A welding robot and its work table share one steel skid, and this beam ties the skid's two long sides together and stiffens the 25 mm deck plate welded on top. The side plates are 100 mm high with inner faces 1,196 mm apart; measured from the skid's middle, beams stand at 0, ±470 and ±975 mm, and the fork truck's openings, 125 mm wide at ±350 mm, must stay free. The worst beam takes 5.5 kN at mid-span from the robot, its pedestal and hard braking, indoors among spatter and dust, and 750 beams are needed a year.

The beam works in bending between two welded ends, so I want height and little weight. Rectangular hollow section, 50 × 100 × 4 mm in S235, stands on edge and fills the full 100 mm beneath the deck. With 5.5 kN in the middle the moment is 5,500 × 1.196 / 4 = 1,645 N m. On a section modulus of about 27 cm³ that gives 61 MPa, far below the 235 MPa yield.

The 50 mm width leaves the fork openings clear: they end at 412 mm, and the nearest beam starts at 445 mm.

Each piece is one square saw cut at each end, 1,196 mm long. The side plates close the open ends, and the rounded corners give the weld to the deck a natural groove. It needs no holes. Paint follows once the skid is welded.

CAD program (CadQuery, mm):

```python
"""Skid cross beam, drawn standing on one sawn end: its length runs up z, and the 100 mm that stand upright in the skid lie along y."""

import cadquery as cq

SKID_W = 1220
BEAM_H = 100
BEAM_T = 12

w, h, wall, length = 50, BEAM_H, 4, SKID_W - 2 * BEAM_T

bore = (
    cq.Workplane("XY")
    .rect(w - 2 * wall, h - 2 * wall)
    .extrude(length)
    .edges("|Z")
    .fillet(wall)
)

result = (
    cq.Workplane("XY")
    .rect(w, h)
    .extrude(length)
    .edges("|Z")
    .fillet(2 * wall)
    .cut(bore)
)
```
